A folding drone carries each front rotor on an arm that swings 130° on a vertical hinge. Datum: hinge axis, x toward the motor, z from the ground.

- Hinge: a fixed boss, 3.2 mm across at its end (z 20.6), comes from above. It stands in a fixed post from below, 5.4 mm across at its top (z 21.6). Above the hinge, body parts bound the arm at z 25.
- A cover closes it at z 17.8. The cover's 7.8 mm spigot rises round the hinge to z 21.7, and its 1.4 x 5 mm screw enters at x 20.5 from z 19.2.
- Motor: 8 x 20 mm, upright at x 32, top at z 27, heating with 1.3 W. Its rotor pulls up with 0.3 N.
- Two 0.8 mm leads with a flat plug pass from the motor through the hinge and out upward.
- A sprung nose, radius 0.9 mm, centred 5.5 mm from the hinge, holds the arm 65° to either side of -x.
- Rotor guard: lug 4 mm wide, reaching 8.7 mm past the motor's axis, top z 20; step 2.8 mm wide to z 22.2.
- 200,000 a year.

Flight loads are tiny: 0.3 N at 32 mm gives 10 N mm, under 1 MPa in the beam. The leads and the motor set the sizes. I mould the arm in ABS as a channel open below, 7 mm wide, with walls of about 1 mm, so the leads are simply laid in. It flares to 9.7 mm at the pod, and the channel widens with it: at a constant 4.9 mm it would leave side walls of 1.8 mm there, which are likely to sink. So is a solid lug for the guard, 2.8 mm through its step. I core it from below, 2 mm wide in the lug and 0.8 mm in the step, which leaves walls of about 1 mm; the cover closes the core.

The hinge end is a hollow drum of 5 mm radius. A sleeve hangs from its roof round the boss, clear of the spigot, and keeps the leads off the bearing. They leave through a slot in the roof. Two grooves, 0.34 mm deep, take the nose. They run the drum's full height so that the mould opens straight.

The motor goes in from below. Four sharp ribs, 7.9 mm across their crests, grip the can without asking for an exact bore. It stops against the pod's 1 mm roof, so thrust seats it. A 6 mm hole with four notches in the roof passes the shaft and lets heat out. A 2.9 mm post in the channel takes the screw.

The part in FreeCAD (millimetres):

```python
"""Front arm."""

import math

import FreeCAD as App
import Part
from FreeCAD import Vector

WALL = 1.0
DRAFT = 0.7  # ribs, bosses and bores
SIDE_DRAFT = 1.0  # outer walls
LEAD_IN = 0.3  # chamfer on whatever is pushed into something
SIDES = (1, -1)
PILOT_D = 1.1
ARMS = {"Front": (52, -58, 32, -50, 130, 5.0), "Rear": (50, 58, 28.5, 44, -140, 5.5)}
BOSS_D = 3.2
SOCKET_H = 1
HINGE_FOOT = 20.6
FINGER_TOP = 25.2
NOSE_H = 1.7
NOSE_R = 0.9
DETENT_DEPTH = 0.4
NOSE_Z = FINGER_TOP - NOSE_H
ARM_W, ARM_BOTTOM, ARM_TOP, ARM_EDGE_R = 7, 16.8, 24.8, 1.9
ARM_SPLIT, CHANNEL_W = 17.8, 4.9  # seam between arm and cover, and the channel above it
POD_D, POD_NECK_D, POD_TOP, POD_SHOULDER = 10.8, 10, 28, 22
POD_VENT = (7.6, 2.6)
FLARE_L, FLARE_W = 13, 9.7  # the arm widens into its pod
LUG_W, LUG_REACH, LUG_TOP, PEG_W, PEG_REACH, PEG_TOP = 4, 8.7, 20, 2.8, 8, 22.2
COVER_SCREW_BACK, COVER_KEY_TOP = 11.5, 19.2
JOURNAL_PLAY = 0.2
SPIGOT_TOP = HINGE_FOOT + SOCKET_H + 0.1  # the cover's spigot sheathes the whole post
SLEEVE_D, SLEEVE_END = 5.3, SPIGOT_TOP + 0.1  # and a sleeve in the drum the boss; the leads lie outside both
CHIMNEY_X, CHIMNEY_W = (-3.95, -2.55), 3.4  # the leads' way out through the drum's roof, which passes their plug
MOTOR_D = 8
MOTOR_Z = POD_TOP - WALL
MOTOR_PLAY, MOTOR_CRUSH = 0.1, 0.1  # on the diameter: clear of the bore, and as tight in its sharp ribs as the can bears
MOTOR_SEAT, CRUSH_RIBS = 2.8, 4


def polar(radius, angle, z=0):
    return Vector(radius * math.cos(math.radians(angle)), radius * math.sin(math.radians(angle)), z)


def lean(height, draft=DRAFT):
    return abs(height) * math.tan(math.radians(draft))


def peg(x, y, root, tip, d, draft=DRAFT):
    """A drafted round from height root to height tip, d across at its tip."""
    return Part.makeCone(d / 2 + lean(tip - root, draft), d / 2, abs(tip - root), Vector(x, y, root), Vector(0, 0, tip - root))


def spigot(x, y, root, tip, d, draft=DRAFT):
    """A peg with a lead-in at its tip."""
    solid = peg(x, y, root, tip, d, draft)
    return solid.makeChamfer(LEAD_IN, [e for e in solid.Edges if abs(e.CenterOfMass.z - tip) < 0.01])


def bore(x, y, mouth, end, d, draft=DRAFT):
    """What a drafted hole takes away, d across at its end, with a lead-in at its mouth."""
    lip = mouth + math.copysign(LEAD_IN, end - mouth)
    return peg(x, y, lip, end, d, draft).fuse(peg(x, y, mouth, lip, d + 2 * lean(end - lip, draft), 45))


def oblong(xs, ys, corner, z):
    """A rounded rectangle that spans xs and ys at height z; a slot along x, if its corners are half its width."""
    (x1, x2), (y1, y2) = xs, ys
    if corner > (y2 - y1) / 2 - 0.01:
        middle = (y1 + y2) / 2
        bends = [
            ((x2 - corner, y1), (x2, middle), (x2 - corner, y2)),
            ((x1 + corner, y2), (x1, middle), (x1 + corner, y1)),
        ]
    else:
        m = corner * (1 - math.sqrt(0.5))
        bends = [
            ((x2 - corner, y1), (x2 - m, y1 + m), (x2, y1 + corner)),
            ((x2, y2 - corner), (x2 - m, y2 - m), (x2 - corner, y2)),
            ((x1 + corner, y2), (x1 + m, y2 - m), (x1, y2 - corner)),
            ((x1, y1 + corner), (x1 + m, y1 + m), (x1 + corner, y1)),
        ]
    arcs = [[Vector(x, y, z) for x, y in bend] for bend in bends]
    edges = []
    for arc, following in zip(arcs, arcs[1:] + arcs[:1]):
        edges.append(Part.Arc(*arc).toShape())
        edges.append(Part.LineSegment(arc[2], following[0]).toShape())
    return Part.Wire(edges)


def tapered(xs, ys, corner, root, tip, draft=DRAFT):
    """An oblong raised from height root to height tip, narrowing by the draft."""
    inset = lean(tip - root, draft)
    narrow = oblong((xs[0] + inset, xs[1] - inset), (ys[0] + inset, ys[1] - inset), corner - inset, tip)
    return Part.makeLoft([oblong(xs, ys, corner, root), narrow], True, True)


def about(width, middle=0.0):
    return middle - width / 2, middle + width / 2


def groove_centre(end):
    return ARMS[end][5] - DETENT_DEPTH + NOSE_R


def detent_grooves(end):
    """One for the open arm and one for the folded arm, on either side of the craft; they have the nose's radius where it bears."""
    foot = ARM_BOTTOM - 0.2
    spots = [polar(groove_centre(end), 180 + side * ARMS[end][4] / 2) for side in SIDES]
    return [peg(at.x, at.y, ARM_TOP + 1, foot, 2 * (NOSE_R - lean(NOSE_Z - foot, 0.6)), 0.6) for at in spots]


def arm_beam(end, top, edge_r, inset=0.0):
    """A parallel beam that flares toward the pod, or the channel that lies inset in it, with rounded top edges."""
    length, half = ARMS[end][2], ARM_W / 2 - inset
    height = top - ARM_SPLIT
    narrowing = lean(height, SIDE_DRAFT)
    flare_x = length - FLARE_L
    run, rise = FLARE_L - 1.5, (FLARE_W - ARM_W) / 2
    radius = (run**2 + rise**2) / (2 * rise)

    section = Part.makePolygon([
        Vector(0, -half, ARM_SPLIT),
        Vector(0, half, ARM_SPLIT),
        Vector(0, half - narrowing, top),
        Vector(0, narrowing - half, top),
        Vector(0, -half, ARM_SPLIT),
    ])
    straight = Part.Face(section).extrude(Vector(flare_x, 0, 0))
    flare = Part.makeBox(run, 2 * FLARE_W, height, Vector(flare_x, -FLARE_W, ARM_SPLIT))
    for side in SIDES:
        flare = flare.cut(Part.makeCone(radius, radius + narrowing, height, Vector(flare_x, side * (half + radius), ARM_SPLIT)))
    beam = straight.fuse(flare).removeSplitter()
    return beam.makeFillet(edge_r, [e for e in beam.Edges if e.CenterOfMass.z > top - 0.01 and e.BoundBox.XLength > 1])


def arm_pod():
    shoulder = Vector(POD_D / 2 - 0.08, 0, POD_SHOULDER)
    neck = Vector(POD_NECK_D / 2 + 0.05, 0, ARM_TOP + 0.4)
    outline = Part.makePolygon([
        neck,
        Vector(POD_NECK_D / 2, 0, POD_TOP),
        Vector(0, 0, POD_TOP),
        Vector(0, 0, ARM_SPLIT),
        Vector(POD_D / 2, 0, ARM_SPLIT),
        shoulder,
    ])
    curve = Part.BSplineCurve()
    curve.interpolate(Points=[shoulder, neck], InitialTangent=Vector(-0.02, 0, 1), FinalTangent=Vector(-0.02, 0, 1))
    profile = Part.Face(Part.Wire(outline.Edges + [curve.toShape()]))
    pod = profile.revolve(Vector(0, 0, 0), Vector(0, 0, 1), 360)
    rim = [e for e in pod.Edges if e.CenterOfMass.z > POD_TOP - 0.01 and isinstance(e.Curve, Part.Circle)]
    return pod.makeFillet(0.7, rim)


def arm_form(end):
    length, drum = ARMS[end][2], ARMS[end][5]
    form = arm_beam(end, ARM_TOP, ARM_EDGE_R).multiFuse([
        peg(0, 0, ARM_SPLIT, ARM_TOP, 2 * (drum - lean(ARM_TOP - ARM_SPLIT, 0.6)), 0.6),
        arm_pod().translated(Vector(length, 0, 0)),
        tapered((length, length + LUG_REACH), about(LUG_W), 0.8, ARM_SPLIT, LUG_TOP, SIDE_DRAFT),
        tapered((length, length + PEG_REACH), about(PEG_W), PEG_W / 2, ARM_SPLIT, PEG_TOP, SIDE_DRAFT),
    ]).removeSplitter()
    form = form.cut(bore(0, 0, ARM_TOP, SLEEVE_END, BOSS_D + 2 * lean(SLEEVE_END - HINGE_FOOT, 0.6) + JOURNAL_PLAY, 0.6))
    for groove in detent_grooves(end):
        form = form.cut(groove)
    return form


def crush_rib():
    """Its sharp crest runs straight up over the origin, from a lead-in at the bore's mouth."""
    sections = []
    for z, crest in ((MOTOR_Z, 0), (ARM_SPLIT + 1.6, 0), (ARM_SPLIT + 0.6, 0.25)):
        tip = Vector(crest, 0, z)
        sections.append(Part.makePolygon([tip, Vector(crest + 0.5, -0.4, z), Vector(crest + 0.5, 0.4, z), tip]))
    return Part.makeLoft(sections, True, True)


def arm_hollow(end):
    """Wire channel, core of the guard's lug, inside of the drum round its sleeve, motor bore and the openings in the roof."""
    length, drum, roof = ARMS[end][2], ARMS[end][5], ARM_TOP - WALL
    screw_x = length - COVER_SCREW_BACK
    centre, up = Vector(length, 0, 0), Vector(0, 0, 1)

    hollow = arm_beam(end, roof, ARM_EDGE_R - WALL, (ARM_W - CHANNEL_W) / 2)  # flares with the beam, so that its walls stay even
    for start, reach, width, top in ((0, LUG_REACH, LUG_W, LUG_TOP), (1, PEG_REACH, PEG_W, PEG_TOP)):  # core of the lug and its step
        hollow = hollow.fuse(tapered((length + start, length + reach - WALL), about(width - 2 * WALL), 0.4, ARM_SPLIT, top - WALL, SIDE_DRAFT))
    hollow = hollow.cut(peg(length, 0, roof, ARM_SPLIT, MOTOR_D + MOTOR_PLAY + 2 * WALL))
    hollow = hollow.cut(spigot(screw_x, 0, roof, COVER_KEY_TOP, 2.9))
    hollow = hollow.fuse(peg(screw_x, 0, COVER_KEY_TOP, roof + 0.05, PILOT_D - 0.1, 0.6))
    hollow = hollow.fuse(peg(0, 0, ARM_SPLIT, roof, 2 * (drum - WALL - lean(roof - ARM_SPLIT, 0.6)), 0.6))
    hollow = hollow.cut(peg(0, 0, roof, SLEEVE_END, SLEEVE_D))
    hollow = hollow.fuse(tapered(CHIMNEY_X, about(CHIMNEY_W), 0.4, ARM_SPLIT, ARM_TOP, 0.6))

    # lead-in, drafted bore and straight seat
    r, mouth, seat = (MOTOR_D + MOTOR_PLAY) / 2, ARM_SPLIT + 0.4, MOTOR_Z - MOTOR_SEAT
    points = [(0, ARM_SPLIT), (r + LEAD_IN, ARM_SPLIT), (r + lean(seat - mouth, 0.6), mouth), (r, seat), (r, MOTOR_Z), (0, MOTOR_Z), (0, ARM_SPLIT)]
    profile = Part.Face(Part.makePolygon([Vector(length + x, 0, z) for x, z in points]))
    hollow = hollow.fuse(profile.revolve(centre, up, 360))

    rib = crush_rib().translated(Vector(length + (MOTOR_D - MOTOR_CRUSH) / 2, 0, 0))
    for i in range(CRUSH_RIBS):
        hollow = hollow.cut(rib.rotated(centre, up, i * 360 / CRUSH_RIBS))

    slot = Part.Face(oblong(about(POD_VENT[0], length), about(POD_VENT[1]), POD_VENT[1] / 2, MOTOR_Z)).extrude(Vector(0, 0, WALL))
    vent = Part.makeCylinder(MOTOR_D / 2 - 1, WALL, Vector(length, 0, MOTOR_Z))
    vent = vent.multiFuse([slot.rotated(centre, up, 45), slot.rotated(centre, up, -45)])
    return hollow.fuse(vent).removeSplitter()


end = "Front"

result = arm_form(end).cut(arm_hollow(end)).removeSplitter()
Part.show(result)
```
